This link joins shoulder and elbow of a 130 kg palletizing arm: 300 a year, IP54, 0 to 45 °C. Datum: shoulder axis; x to the elbow axis at 1,000 mm, y along both axes, angles from x.

- Both reducer outputs: face y 105, spigot 245, twelve M16 on 200 (three groups, 18° pitch); 284 mm cases end at y 90. Peak 7.8 kN m.
- Turntable and forearm faces: y 55.
- Elbow pivot shaft: flange 116, seat y 135, six M10 on 94.
- Spring pin: 35 mm, z 170, seat y 203, 19.6 kN.
- Turntable buffers: radius 215, y 90, faces 236° and 270° from horizontal; met at 129.5° and 2.5° lift.
- Elbow buffers, carried here: 60 × 35 × 40, radius 213, y 52.5, faces 179° and 213°.
- Gauge pins, 8 mm: radius 187, −34°; elbow radius 196, 196°.
- Conduit clips, M6: (300, 208, 0), (600, 122, 140), (660, 122, 140).

Grease leaves both reducers here.

Two large hubs, a pin boss, buffer block and lugs on one link call for a casting. I choose ductile iron, sand-cast flat round a single core.

Between the hubs the arm is a closed box, about 250 mm high and 126 mm deep with 10 mm walls. Its section modulus is near 450,000 mm³, so 7.8 kN m gives about 17 MPa. Two windows of 112 × 58 mm carry the core and let it out; they lie at mid-height, where bending stress is lowest.

The collars start at y 58, which leaves 3 mm to turntable and forearm. Inside them the hubs are hollowed to clear the 284 mm cases. The screw heads sit on a milled floor at y 138, so each M16 clamps 33 mm of iron. At the elbow the same floor takes the shaft's flange in a 3 mm recess.

Both 245 mm pilots are milled in one set-up, which keeps the axes parallel. Ramps back the stop lugs, and threaded ports behind both reducers let grease out.

The model, in CadQuery:

```python
"""Lower arm."""

import math
import cadquery as cq

ARM_LENGTH = 1000
ARM_ANGLE = 109
ARM_RANGE = (3, 129)  # from the horizontal
STOCK = 4  # left on castings where they are machined
DRAFT = 1.5
ARM_REDUCER = dict(output=245, length=125, out_circle=200, out_angles=(-27, -9, 9, 27), out_screw=16)
PILOT_PLAY = 0.04  # the large pilots are cut to the middle of G7
CORD, GROOVE_DEPTH = 3, 2.3  # squeezed 23%
OUTPUT_RING = 165
BUFFER = (60, 35, 40)
BUFFER_HOLES = (-15, 15)
STOP_LEAD, OVERRUN = 17, 0.5  # degrees from a block's middle to a buffer's face, and from the end of a range to the buffer
ZERO_PIN = 8  # each axis is mastered, as drawn, with a gauge pin through two reamed holes
CHEEK_RADIUS = 180
REDUCER_Y = -20
OUTPUT_Y = REDUCER_Y + ARM_REDUCER["length"]
COLLAR_Y, ARM_NEAR, ARM_PARTING, ARM_FLOOR, ARM_FAR = 58, 72, 100, 138, 198
ARM_HUB, ARM_HEAD, ARM_WALL, HUB_FLOOR = 153, 160, 10, 120
WINDOWS, WINDOW = (388, 600), (112, 58, 24)
CRANK, CRANK_Y, CRANK_D, CRANK_DEPTH = 170, 203, 35, 36
SHOULDER_STOP_ANGLE = 253
SHOULDER_STOP_Y = 90
ELBOW_STOP_ANGLE, ELBOW_STOP_RADIUS, ELBOW_STOP_Y = 196, 213, 52.5
SHOULDER_ZERO_ANGLE, SHOULDER_ZERO_RADIUS, ELBOW_ZERO_RADIUS = 75, 187, 196
X, Y, Z = cq.Vector(1, 0, 0), cq.Vector(0, 1, 0), cq.Vector(0, 0, 1)
PITCH = {3: 0.5, 4: 0.7, 5: 0.8, 6: 1, 8: 1.25, 10: 1.5, 12: 1.75, 16: 2}
CLEARANCE = {3: 3.4, 4: 4.5, 5: 5.5, 6: 6.6, 8: 9, 10: 11, 12: 13.5, 16: 17.5}
LEAD_IN, DRILL_POINT = 0.8, 118


def polar(radius, angle, centre=(0, 0)):
    return centre[0] + radius * math.cos(math.radians(angle)), centre[1] + radius * math.sin(math.radians(angle))


def pos(x, y=0, z=0):
    return cq.Location((x, y, z))


def turn(axis, angle):
    return cq.Location((0, 0, 0), axis, angle)


def on(point, out, across=X):
    """A place whose z points out of a face."""
    return cq.Location(cq.Plane(point, across, out))


def over(place, height=0):
    """The place so far along its z, turned over."""
    return place * pos(0, 0, height) * turn((1, 0, 0), 180)


def ring(place, circle, count, start=0):
    return [place * pos(*polar(circle / 2, start + 360 * k / count)) for k in range(count)]


def outline(*corners):
    """A polygon; a third number rounds that corner."""
    points = [corner[:2] for corner in corners]
    sketch = cq.Sketch().polygon([*points, points[0]])
    for x, y, *radius in corners:
        if radius:
            sketch = sketch.reset().vertices(cq.NearestToPointSelector((x, y, 0))).fillet(radius[0])
    return sketch.reset()


def oblong(x0, x1, y0, y1, *radius):
    return outline((x0, y0, *radius), (x1, y0, *radius), (x1, y1, *radius), (x0, y1, *radius))


def belt(level, *wheels):
    """The outline, at a level of y, of a belt laid anticlockwise round circles (x, z, radius); it passes inside those with a negative radius."""
    spans = []
    for (x0, z0, r0), (x1, z1, r1) in zip(wheels, wheels[1:] + wheels[:1]):
        normal = math.degrees(math.atan2(z1 - z0, x1 - x0) - math.acos((r0 - r1) / math.hypot(x1 - x0, z1 - z0)))
        ends = polar(r0, normal, (x0, z0)), polar(r1, normal, (x1, z1))
        spans.append([cq.Vector(x, level, z) for x, z in ends])
    edges = []
    for (start, end), (onward, _) in zip(spans, spans[1:] + spans[:1]):
        edges += [cq.Edge.makeLine(start, end), cq.Edge.makeTangentArc(end, end - start, onward)]
    return cq.Wire.assembleEdges(edges)


def prism(sketch, start, end, draft=0):
    """Extrudes a sketch (x, z) along Y, with draft toward its end."""
    return cq.Workplane("XZ", origin=(0, start, 0)).placeSketch(sketch).extrude(start - end, taper=draft)


def slab(sketch, half):
    """Extrudes a sketch (x, y) along Z, to both sides."""
    return cq.Workplane("XY", origin=(0, 0, -half)).placeSketch(sketch).extrude(2 * half)


def parted(sketch, parting, ends):
    """Extrudes a sketch both ways along Y from the parting of a mould, with draft."""
    return prism(sketch, parting, ends[0], DRAFT).union(prism(sketch, parting, ends[1], DRAFT))


def spin(profile, *places):
    """Revolves a profile of (radius, height) about the z of a place, or of several."""
    solid = cq.Workplane("XZ").placeSketch(outline(*profile)).revolve(360, (0, 0), (0, 1)).val()
    return cq.Workplane().newObject([solid.moved(place) for place in places])


def peg(d, start, end, place, draft=0):
    return spin([(0, start), (d / 2, start), (d / 2 - abs(end - start) * math.tan(math.radians(draft)), end), (0, end)], place)


def across(x=0, z=0):
    """A place whose z is the y axis through x, z."""
    return on((x, 0, z), Y)


def cut(name, kind, places, d, depth, through=False, pitch=None):
    """A machined feature. face and flat take stock off above their place; bore, counterbore, drill, ream and tap go down from it."""
    return name, kind, places if isinstance(places, list) else [places], d, depth, through, pitch or PITCH.get(d)


def machine(body, cuts):
    point = 1 / math.tan(math.radians(DRILL_POINT / 2))
    for _, kind, places, d, depth, through, pitch in cuts:
        if kind == "flat":
            flat = cq.Workplane().box(*d, depth, centered=(True, True, False)).edges("|Z").fillet(10).val()
            body = body.cut(cq.Workplane().newObject([flat.moved(place) for place in places]))
            continue
        r, deep = d / 2, -depth
        if kind == "face":
            profile = [(0, depth), (r, depth), (r, 0), (0, 0)]
        elif kind == "bore":
            profile = [(0, 0), (r + LEAD_IN, 0), (r, -LEAD_IN), (r, deep), (0, deep)]
        elif through or kind == "counterbore":
            profile = [(0, 0), (r, 0), (r, deep), (0, deep)]
        else:
            core, bottom = pilot_hole(kind, d, depth, pitch)
            profile = [(0, 0), (r, 0), (r, deep), (core / 2, deep), (core / 2, -bottom), (0, -bottom - core / 2 * point)]
        body = body.cut(spin(profile, *places))
    return body


def pilot_hole(kind, d, depth, pitch):
    """Diameter and depth of the drill that goes before a tap or reamer."""
    return (d - pitch, depth + 3 * pitch) if kind == "tap" else (d - (0.25 if d > 6 else 0.15), depth + 2)


def up(height):
    return pos(0, 0, height)


def output_holes(place, unit):
    return [hole for angle in unit["out_angles"] for hole in ring(place, unit["out_circle"], 3, angle)]


def shaft_holes(place):
    return ring(place, 94, 6)


def grease_ports(places, depth):
    return [cut("grease ports", "tap", places, 10, 10, pitch=1), cut("grease ways", "drill", places, 6, depth, through=True)]


def buffer_seats(block, radius, y, lengthwise):
    """The two sides of a wedge-shaped stop block; the face of each buffer lies on a radius of the axis."""
    return [block * turn((0, 1, 0), -side * STOP_LEAD) * on((radius, y, -side * BUFFER[2]), Z * side, lengthwise) for side in (-1, 1)]


def buffer_holes(seats):
    return [seat * pos(x) for seat in seats for x in BUFFER_HOLES]


def stop_block(inner, outer, stock=0):
    corners = [polar(BUFFER[2] - stock, STOP_LEAD - 90, polar(radius, STOP_LEAD)) for radius in (outer, inner)]
    return outline(*corners, *[(x, -z) for x, z in corners[::-1]])


ARM_CLIPS = [on((300, 208, 0), Y), on((600, 122, 140), Z), on((660, 122, 140), Z)]
ARM_AXES = [across(), across(ARM_LENGTH)]
CRANK_SEAT = on((0, CRANK_Y, CRANK), Y)
PLATE_SHAFT = ARM_AXES[1] * up(ARM_FLOOR - 3)
ELBOW_STOP = pos(ARM_LENGTH) * turn((0, 1, 0), -ELBOW_STOP_ANGLE)
ELBOW_BUFFERS, ELBOW_BLOCK_Y = buffer_seats(ELBOW_STOP, ELBOW_STOP_RADIUS, ELBOW_STOP_Y, X), ELBOW_STOP_Y - BUFFER[1] / 2
ARM_PORTS = [ARM_AXES[0] * up(HUB_FLOOR), ARM_AXES[1] * pos(*polar(74, 60), ARM_FLOOR)]
LUG_Y = COLLAR_Y + 3
SHAFT_FLANGE = 116
CLIP_POINTS = [place.toTuple()[0] for place in ARM_CLIPS[1:]]
ARM_CUTS = [
    cut("output pilots", "bore", [over(axis, OUTPUT_Y - 8) for axis in ARM_AXES], ARM_REDUCER["output"] + PILOT_PLAY, 8),
    cut("O-ring seat", "counterbore", [over(axis, OUTPUT_Y) for axis in ARM_AXES], OUTPUT_RING + 2 * CORD, GROOVE_DEPTH),
    cut("screw seats", "face", [axis * up(ARM_FLOOR) for axis in ARM_AXES], 236, STOCK + 1),
    cut("output screws", "drill", [hole for axis in ARM_AXES for hole in output_holes(axis * up(ARM_FLOOR), ARM_REDUCER)], CLEARANCE[ARM_REDUCER["out_screw"]], ARM_FLOOR - OUTPUT_Y, through=True),
    cut("shaft pilot", "bore", ARM_AXES[1] * up(ARM_FLOOR), SHAFT_FLANGE, 3),
    cut("shaft screws", "tap", shaft_holes(PLATE_SHAFT), 10, 17),
    cut("crank face", "face", CRANK_SEAT, 84, STOCK + 1),
    cut("crank pin seat", "bore", CRANK_SEAT, CRANK_D, CRANK_DEPTH),
    cut("crank screw", "tap", CRANK_SEAT * up(-CRANK_DEPTH), 16, 26),
    *[cut("buffer seat", "flat", seat * on((0, side * (BUFFER[1] / 2 + 1), 12), Y * -side), (BUFFER[0] + 24, 24), BUFFER[1] + 2) for side, seat in zip((-1, 1), ELBOW_BUFFERS)],
    cut("buffer screws", "tap", buffer_holes(ELBOW_BUFFERS), 6, 13),
    cut("zero holes", "ream", [over(across(*polar(SHOULDER_ZERO_RADIUS, SHOULDER_ZERO_ANGLE - ARM_ANGLE)), LUG_Y), ELBOW_STOP * over(across(ELBOW_ZERO_RADIUS), ELBOW_BLOCK_Y)], ZERO_PIN, 10),
    cut("grease ports", "tap", ARM_PORTS[0], 10, HUB_FLOOR - OUTPUT_Y, through=True, pitch=1), *grease_ports(ARM_PORTS[1], ARM_FLOOR - OUTPUT_Y),
    cut("clip seats", "flat", [on((x, ARM_PARTING - 6, z + 12), Y) for x, y, z in CLIP_POINTS], (54, 24), 44),
    cut("clip screws", "tap", ARM_CLIPS, 6, 14),
]


def arm_outline(level, inset=0):
    return belt(level, (0, 0, ARM_HUB - inset), (38, -98, 94 - inset), (520, -1319, -1200 - inset), (770, -436, -320 - inset), (ARM_LENGTH, 0, ARM_HEAD - inset), (810, 430, -300 - inset), (205, 313, -180 - inset), (0, CRANK - 8, 44 - inset))


def arm_half(end, inset=0):
    """The arm's outline carried from the parting to an end, with draft."""
    lean = abs(end - ARM_PARTING) * math.tan(math.radians(DRAFT))
    return cq.Workplane(obj=cq.Solid.makeLoft([arm_outline(ARM_PARTING, inset), arm_outline(end, inset + lean)], True))


def lug(angle, inner, outer, parting, ends):
    """A small lug on a hub, drafted both ways from the parting."""
    sketch = outline((inner, -16), (outer, -13, 6), (outer, 13, 6), (inner, 16))
    return parted(sketch, parting, ends).rotate((0, 0, 0), (0, 1, 0), -angle)


def stop_lug(angle, side, outer, parting, ends):
    """Its face lies on the radius at angle; a ramp backs it on one side."""
    sketch = outline(*[(172, 0), (outer, 0, 4), (outer, 20 * side, 10), (160, 64 * side)][::side])
    return parted(sketch, parting, ends).rotate((0, 0, 0), (0, 1, 0), -angle)


def arm_outside():
    # the far side falls away toward both ends
    back = (
        arm_half(ARM_FAR + 10)
        .intersect(slab(outline((-200, 90), (1170, 90), (1170, 146), (800, ARM_FAR, 400), (-46, ARM_FAR, 80), (-200, 130)), 220))
        .edges("not |Z")
        .filter(lambda edge: min(edge.startPoint().y, edge.endPoint().y) > 130)
        .fillet(16)
    )
    arm = back.union(arm_half(ARM_NEAR).faces("<Y").edges().fillet(10))
    for axis, radius in zip(ARM_AXES, (CHEEK_RADIUS - 2, ARM_HEAD - 2)):
        arm = arm.union(spin([(0, ARM_PARTING + 9), (radius - 0.5, ARM_PARTING + 9, 4), (radius, ARM_PARTING), (radius - 1, COLLAR_Y, 3), (0, COLLAR_Y)], axis))
    for side, end in zip((1, -1), ARM_RANGE):
        arm = arm.union(stop_lug(SHOULDER_STOP_ANGLE + side * (STOP_LEAD + OVERRUN) - end, side, 228, ARM_PARTING, (LUG_Y, SHOULDER_STOP_Y + BUFFER[0] / 2)))
    for angle, outer in ((SHOULDER_ZERO_ANGLE - ARM_ANGLE, SHOULDER_ZERO_RADIUS + 11), (201, 194)):
        arm = arm.union(lug(angle, 160, outer, ARM_PARTING, (LUG_Y, ARM_PARTING + 6)))
    block = prism(stop_block(ELBOW_STOP_RADIUS - BUFFER[0] / 2, ELBOW_STOP_RADIUS + BUFFER[0] / 2, 3), ARM_NEAR + 4, ELBOW_BLOCK_Y, DRAFT)
    arm = arm.union(block.val().moved(ELBOW_STOP))
    arm = arm.union(peg(64, ARM_FLOOR, CRANK_Y + STOCK, across(0, CRANK), DRAFT))
    arm = arm.union(peg(34, -14, 0, ARM_CLIPS[0], 10))
    arm = arm.union(parted(oblong(ARM_LENGTH + ARM_HEAD - 12, ARM_LENGTH + ARM_HEAD + 1, -22, 22, 3), ARM_PARTING, (ARM_NEAR + 3, ARM_PARTING + 4)))  # pad for the gate
    for x, y, z in CLIP_POINTS:
        arm = arm.union(parted(oblong(x - 16, x + 16, 124, z + 3), ARM_PARTING, (ARM_PARTING - 5, y + 14)))
    for axis, radius in zip(ARM_AXES, (130, 137)):
        arm = arm.cut(spin([(0, COLLAR_Y - 1), (147, COLLAR_Y - 1), (145.5, OUTPUT_Y - 8, 3), (118, OUTPUT_Y - 8), (116, ARM_PARTING), (0, ARM_PARTING)], axis))
        arm = arm.cut(spin([(0, ARM_FLOOR + STOCK), (radius - 3, ARM_FLOOR + STOCK, 6), (radius, ARM_FAR + 12), (0, ARM_FAR + 12)], axis))
    return arm.cut(spin([(0, HUB_FLOOR), (74, HUB_FLOOR, 8), (78, ARM_FAR), (0, ARM_FAR)], ARM_AXES[0]))


def arm_room():
    """The box is hollow between its hubs; the core comes out through the two windows."""
    near = arm_half(ARM_NEAR + ARM_WALL, ARM_WALL).faces("<Y").edges().fillet(6)
    far = arm_half(ARM_FAR - ARM_WALL, ARM_WALL).faces(">Y").edges().fillet(6)
    # the near wall thickens under the elbow's stop block, and the far wall follows the back
    room = (
        near.union(far)
        .intersect(slab(outline((60, 70), (660, 70), (730, ARM_NEAR + 16), (836, ARM_NEAR + 16), (836, 174), (680, 200), (60, 200)), 200))
        .cut(peg(314, 0, 200, ARM_AXES[0]))
    )
    for x in WINDOWS:
        window = oblong(x - WINDOW[0] / 2, x + WINDOW[0] / 2, -WINDOW[1] / 2, WINDOW[1] / 2, WINDOW[2])
        room = room.union(prism(window, ARM_NEAR + ARM_WALL + 2, ARM_NEAR - 1, 2))
    return room


arm = arm_outside().cut(arm_room())
result = machine(arm, ARM_CUTS)
```
